In a pocket fibre cleaver, the fibre lies on a rubber-faced support that a finger bends down to snap the nicked glass. Design the springy carrier under the rubber. Distances run from the front edge of its seat.

- It must reach at least 45 mm ahead of the edge, and bend down 45 degrees with the finger as close as 30 mm.
- It must return flat by itself, for thousands of cleaves.
- The seat is 18 mm wide. Two M1.6 screws hold the carrier, 4.5 mm behind the edge and 12 mm apart.
- It needs 0.4 mm of lengthwise adjustment either way.
- From 19 mm behind the edge, two cheeks 12 mm apart leave room for a narrower end, which should keep the carrier straight. From 25.5 mm, a 0.5 mm radius fills the cheeks' roots. Nothing may reach beyond 30 mm.
- Rubber must bond to its top.
- Damp and sweat; 8,000 a year.

Bending to 45 degrees without a permanent set decides the thickness. Stress is angle x E x thickness / arm. For 0.15 mm phosphor bronze and a 30 mm arm, that is 0.785 x 110,000 x 0.15 / 30 = 430 MPa. Spring-temper strip takes about 700 MPa; at 0.3 mm the stress would be 860 MPa. Bronze also stands damp without plating.

The blank is pierced and cut in one die, with its length along the rolling direction. It is 17.6 mm wide and reaches 51.5 mm past the seat's edge. Behind the screws it narrows to an 11.7 mm tongue, which has 0.15 mm of play to each cheek and keeps the strip straight.

The screw holes are 1.8 mm wide and lengthened by 0.6 mm, which gives the 0.4 mm shift either way. The tip has 3 mm chamfers, and all outer corners are rounded to 0.4 mm.

CAD program (CadQuery, mm):

```python
"""Leaf: the seat's front edge is at x = -28.5, the tip points to -x, and z = 0 is on the seat."""

import cadquery as cq

leaf_tip = -80
leaf_w = 17.6
leaf_t = 0.15
leaf_chamfer = 3
leaf_r = 0.4
shoulder_x, tongue_end, tongue_w = -19.2, -4, 11.7  # the cheeks square the leaf by its tongue
leaf_screws = [(-24, -6), (-24, 6)]
leaf_hole_d = 1.8
leaf_shift = 0.6
leaf_half = [(leaf_tip, leaf_w / 2 - leaf_chamfer), (leaf_tip + leaf_chamfer, leaf_w / 2), (shoulder_x, leaf_w / 2), (shoulder_x, tongue_w / 2), (tongue_end, tongue_w / 2)]
leaf_corners = [(x, -y) for x, y in leaf_half] + leaf_half[::-1]

slots = (
    cq.Workplane("XY")
    .pushPoints(leaf_screws)
    .slot2D(leaf_shift + leaf_hole_d, leaf_hole_d)
    .extrude(leaf_t)
)

leaf = (
    cq.Workplane("XY")
    .polyline(leaf_corners)
    .close()
    .extrude(leaf_t)
    .edges("|Z")
    .fillet(leaf_r)
    .cut(slots)
)

result = leaf
```
